Three concealed hinges carry a cabinet door of about 40 kg, 1 m wide, with the outer two 1,300 mm apart. This is the pin of one hinge. Needed: 300 a year.

- It passes down through an upper lug, a fixed leaf and a lower lug. The lugs are 4 mm thick with 6.2 mm holes; the leaf is 30 mm high with a 6 mm bore. The stack is 39 mm high, with 1 mm of air under the leaf.
- The door's folded edge leaves a radius of 6 mm round the pin's axis.
- The door swings 110° by hand.
- The door's weight rests on the leaf through the upper lug. The pin takes the sideways pull, about 150 N.
- It goes in from above, must not work out, and must be removable to take the door off.
- Indoors, with some damp.

Strength doesn't decide this pin. 150 N over two shear planes of 27 mm² is under 3 MPa, so soft cold-heading steel will do.

The shank is 5.9 mm, which turns freely in the 6 mm bore. A head 9 mm across and 2.5 thick, formed cold on bright rod, rests on the upper lug. Its radius of 4.5 mm clears the door's folded edge by 1.5.

The lower end has a turned groove, 5 mm across, for a standard E-clip. The groove starts 39.2 mm below the head, so the 39 mm stack keeps 0.2 mm of play and isn't clamped. The clip is 11 mm across and still fits inside the 6 mm radius. Pulled off sideways, it frees the pin.

The end is chamfered 0.5 mm to find the holes. Zinc plating keeps off rust.

The model, in build123d:

```python
"""Hinge pin, drawn head down: z = 0 is the head's face on the upper lug, and +z points down in the cabinet, to the clip."""

from build123d import *

PLAY = 0.2
LEAD_IN = 0.5
LEAF_H = 30
LUG_T, HINGE_PIN_D, HINGE_PLAY, PIN_HEAD_R, PIN_HEAD_T, CLIP_GROOVE, CLIP_T, CLIP_END = 4, 6, 0.1, 4.5, 2.5, 5, 0.7, 2.7


def outline(points):
    clockwise = sum(Vector(a).cross(Vector(b)).Z for a, b in zip(points, points[1:] + points[:1])) < 0
    with BuildSketch() as s:
        Polygon(*points[::-1 if clockwise else 1], align=None)
    return s.sketch


def turned(points, mode=Mode.ADD):
    """Revolves an outline of (radius, z) about z."""
    revolve(Plane.XZ * outline(points), Axis.Z, mode=mode)


HINGE_STACK = LEAF_H + 2 * LUG_T + 1


def clip_groove(z):
    return z, z + CLIP_T + 0.05


def clip_end(r, z):
    """The grooved end of a pin, for an E-clip that starts at z."""
    g, (_, far) = CLIP_GROOVE / 2, clip_groove(z)
    return [(r, z), (g, z), (g, far), (r, far), (r, z + CLIP_END - LEAD_IN), (r - LEAD_IN, z + CLIP_END), (0, z + CLIP_END)]


HINGE_PIN_R = (HINGE_PIN_D - HINGE_PLAY) / 2
HINGE_PIN_OUTLINE = [(0, -PIN_HEAD_T), (PIN_HEAD_R, -PIN_HEAD_T), (PIN_HEAD_R, 0), (HINGE_PIN_R, 0), *clip_end(HINGE_PIN_R, HINGE_STACK + PLAY)]

with BuildPart() as p:
    turned(HINGE_PIN_OUTLINE)

result = p.part
```
